Most of the free room in this flooded vehicle lies beside its round central bay, and we want at least 15 kg of lift from each side of it, at depths to 100 m.

Places from the hull's centre, in mm:
- Bay wall: upright tube, outside radius 238, with a flange of radius 268 whose underside is 213 up. The block goes in from above, past the flange.
- Frame: rear face 238 ahead. A rod end and nut stand 5 mm out of it, 130 outboard and 44 down, reaching 140 outboard.
- Rib: front face 62 aft. A lifting anchor stands 18 mm out of it, 370 to 414 outboard and 150 to 200 up.
- Housing: 180 diameter, fore and aft, axis 516 outboard at mid-height, fitted later.
- Lower hull skin: 188 down at the forward outboard corner, deeper elsewhere.
- Cables cross from 140 up.

Twelve a year; one shape for port and starboard.

Seen from above, the block fills the corner between frame, rib and bay wall. Three straight cuts stand in for the wall's curve and stay at least 2 mm off it, so the block is a plain prism that can be ripped from rigid closed-cell foam and sawn to length. At the frame a step 8 mm deep, out to 144 mm, clears the rod end and its nut.

The height of 312 mm runs from 183 below centre, 5 mm off the skin, to 129 above, under the cables. It doesn't go in whole, though: on the way down its edges foul the flange and a lifting anchor on the rib, so it has to be cut into pieces that are bonded together in place. The outboard face stands at 424 mm, 2 mm from the housing.

The section of 645 cm² makes 20 litres, which lift 17.6 kg at a foam density of 150 kg/m³. Turned upside down, the same block fits the other side.

CAD program (build123d, mm):

```python
"""Trunk foam, as it lies to starboard. x runs aft and y outboard from the hull's centre; z counts up from the block's underside, 183 below that centre."""

from build123d import *

UP = (0, 0, 1)
BAY_R = 232
TRUNK_T = 6
FRAME_X = BAY_R + TRUNK_T
TRUNK_FOAM, TRUNK_FOAM_Z = [(-230, 74), (-230, 144), (-FRAME_X, 144), (-FRAME_X, 424), (60, 424), (60, 240), (-88, 240), (-208, 140)], (-183, 129)  # (x, y); it clears the guide rods, and cables run over it


def outline(corners):
    """A face through corners (x, y) or (x, y, corner radius)."""
    if sum(a[0] * b[1] - b[0] * a[1] for a, b in zip(corners, [*corners[1:], corners[0]])) < 0:
        corners = corners[::-1]
    with BuildSketch() as sketch:
        Polygon(*[c[:2] for c in corners], align=None)
        for c in corners:
            if c[2:] and c[2]:
                fillet(sketch.vertices().sort_by_distance((*c[:2], 0))[0], c[2])
    return sketch.sketch


section = TRUNK_FOAM
length = TRUNK_FOAM_Z[1] - TRUNK_FOAM_Z[0]

with BuildPart() as block:
    extrude(outline(section), amount=length, dir=UP)

result = block.part
```
